- Needed: 40,000 a year, one for each end of a ball nut, the same piece at both.
- Job: keep wood dust and aluminium chips out of the nut and grease in, while the shaft turns at up to 3,000 rpm with little drag.
- Datum: the nut's end face, z outward, on the nut's axis.
- Nut: recess 21 mm across and 4 mm deep; flat end face out to 26 mm.
- Shaft: 16 mm crest, 12.96 mm root, one right-hand round groove of 5 mm lead, centred on angle 0 at z 0.7 mm.
- Locating screw: M2.5 cone point with a 0.6 mm tip, coming in radially at z -2.5 mm and 183.6 degrees, its tip at 9.9 mm radius.
- The piece must be turned to meet that screw after it is in the recess.
- Room outside the end face: 5 mm.

A round hole would seal on the crest and leave the groove open, so the lip takes the shaft's own section, groove included. It is 0.1 mm tight all round and only 0.6 mm thick, so that it bends and drags little. TPU stands the rubbing and the grease, and it is soft enough for the lip to strip off an injection mould.

Behind the lip the bore opens to 17.5 mm, clear of the shaft. The spigot is 21 mm across and 3.8 mm long in the 4 mm recess, so the 26 x 1 mm rim seats on the end face first and only 1 mm stands outside.

Because the lip follows the groove, the wiper must not turn in the nut. A conical socket 0.6 mm deep takes the screw's point and leaves 1.15 mm of wall under it. Four notches in the rim, 3 mm wide and 2 mm deep, let a key twist the ring until socket and screw line up.

CAD program (build123d, mm):

```python
"""Wiper. A ring that fills the nut's recess, with a thin lip that scrapes crest, flanks and root all round."""

from math import acos, asin, cos, degrees, hypot, pi, radians, sin
from build123d import *

SHAFT_D, LEAD = 16, 5
BALL_D, PITCH_D, BORE_D = 3.175, 16.2, 17  # ball, circle of the balls' centres and the nut's bore
ARCH_R, CONTACT, AXIAL_PLAY = 1.7, 45, 0.02  # the contact angle holds with the play taken up
SHAFT_SIDE, NUT_SIDE = -1, 1
CREST_R = {SHAFT_SIDE: 0.7, NUT_SIDE: 0.2}
RUN_OUT = 0.02  # of the crest's rounding, beyond the land
PITCH_R = PITCH_D / 2
LAND_GAP = {SHAFT_SIDE: PITCH_R - SHAFT_D / 2, NUT_SIDE: BORE_D / 2 - PITCH_R}
ARCH_SHIFT_R = (ARCH_R - BALL_D / 2) * cos(radians(CONTACT))
ARCH_SHIFT_Z = (ARCH_R - BALL_D / 2) * sin(radians(CONTACT)) - AXIAL_PLAY / 4
SKEW = hypot(1, LEAD / (pi * PITCH_D))  # the arch lies square to the helix, so it is wider along the axis
APEX_ANGLE = degrees(asin(ARCH_SHIFT_Z / ARCH_R))
CREST_ANGLE = {side: degrees(acos((ARCH_SHIFT_R + LAND_GAP[side] - RUN_OUT + r) / (ARCH_R + r)))  # where the arch ends
               for side, r in CREST_R.items()}
NUT_L = 45
EDGE_BREAK = 0.3  # at holes and recesses
RECESS_D, RECESS_L = 21, 4  # for the wipers
SET_D = 2.5
SET_TIP_D = 0.6
SET_AT = 2.5
SET_ANGLE = 180
FIRST_SLOT = 16.75
GROOVE_AT = (FIRST_SLOT - LEAD / 2) % LEAD  # where the nut's groove crosses +x
RIM_D, RIM_T = 26, 1
NOTCHES, NOTCH_W, NOTCH_DEPTH = 4, 3, 2
SPIGOT_L, WIPER_BORE_D = RECESS_L - 0.2, 17.5
LIP_T, LIP_SQUEEZE = 0.6, 0.1  # the lip has the shaft's own form, and is stretched over it
SOCKET_DEPTH = 0.6  # for the set screw's point
LIP_AT = RIM_T - LIP_T / 2  # where the groove crosses +x
FLANGE_PHASE, BARREL_PHASE = [(z - GROOVE_AT) % LEAD / LEAD * 360 for z in (-LIP_AT, NUT_L + LIP_AT)]
SOCKET_ANGLE = FLANGE_PHASE - SET_ANGLE


def radial(angle, z, radius):
    """A plane that faces outward at that angle, with its x along the axis."""
    out = Vector(cos(radians(angle)), sin(radians(angle)))
    return Plane(out * radius + (0, 0, z), x_dir=(0, 0, 1), z_dir=out)


def flank(side, angle, radius=ARCH_R):
    """(r, z) on the arch's upper flank, at an angle from the groove's bottom."""
    return PITCH_R + side * (radius * cos(radians(angle)) - ARCH_SHIFT_R), (radius * sin(radians(angle)) - ARCH_SHIFT_Z) * SKEW


def crest(side, angle):
    """(r, z) on the rounding above that flank, at an angle from the land."""
    r, z = flank(side, CREST_ANGLE[side], ARCH_R + CREST_R[side])
    return r - side * CREST_R[side] * cos(radians(angle)), z - CREST_R[side] * sin(radians(angle)) * SKEW


def groove_turn(side, inset=0):
    """One turn of the ball groove, moved toward the axis by inset."""
    shoulder, edge = flank(side, CREST_ANGLE[side]), crest(side, 0)
    with BuildPart() as turn:
        with BuildSketch(Plane.XZ.shift_origin((-inset, 0, 0))):
            with BuildLine():
                ThreePointArc(flank(side, APEX_ANGLE), flank(side, CONTACT), shoulder)
                ThreePointArc(shoulder, crest(side, CONTACT), edge)
                Polyline(edge, (PITCH_R, edge[1]), (PITCH_R, 0))
                mirror(about=Plane.XZ)
            make_face()
        sweep(path=Helix(LEAD, LEAD, PITCH_R, mode=Mode.PRIVATE), is_frenet=True)
    return turn.part


turn, lip_r, lip_z = groove_turn(SHAFT_SIDE, LIP_SQUEEZE), SHAFT_D / 2 - LIP_SQUEEZE, RIM_T - LIP_T
with BuildPart() as wiper:
    add(Pos(0, 0, LIP_AT - LEAD / 2) * Rot(Z=180) * turn)
    split(bisect_by=Plane.XY.offset(RIM_T), keep=Keep.BOTTOM)
    split(bisect_by=Plane.XY.offset(lip_z), keep=Keep.TOP)
    with BuildSketch(Plane.XZ) as outline:
        Polygon((WIPER_BORE_D / 2, -SPIGOT_L), (RECESS_D / 2, -SPIGOT_L), (RECESS_D / 2, 0), (RIM_D / 2, 0), (RIM_D / 2, RIM_T),
                (lip_r, RIM_T), (lip_r, lip_z), (WIPER_BORE_D / 2, lip_z), align=None)
        fillet(outline.vertices().group_by(Axis.X)[1] + outline.vertices().group_by(Axis.X)[2], EDGE_BREAK)
    revolve(axis=Axis.Z)
    with BuildSketch():
        with PolarLocations(RIM_D / 2, NOTCHES, start_angle=-BARREL_PHASE):
            RectangleRounded(2 * NOTCH_DEPTH, NOTCH_W, RIM_T / 2)
    extrude(amount=RIM_T, mode=Mode.SUBTRACT)
    with Locations(radial(SOCKET_ANGLE, -SET_AT, RECESS_D / 2 - SOCKET_DEPTH)):
        Cone(SET_TIP_D / 2, SET_D / 2, (SET_D - SET_TIP_D) / 2, align=(Align.CENTER, Align.CENTER, Align.MIN), mode=Mode.SUBTRACT)

result = wiper.part
```
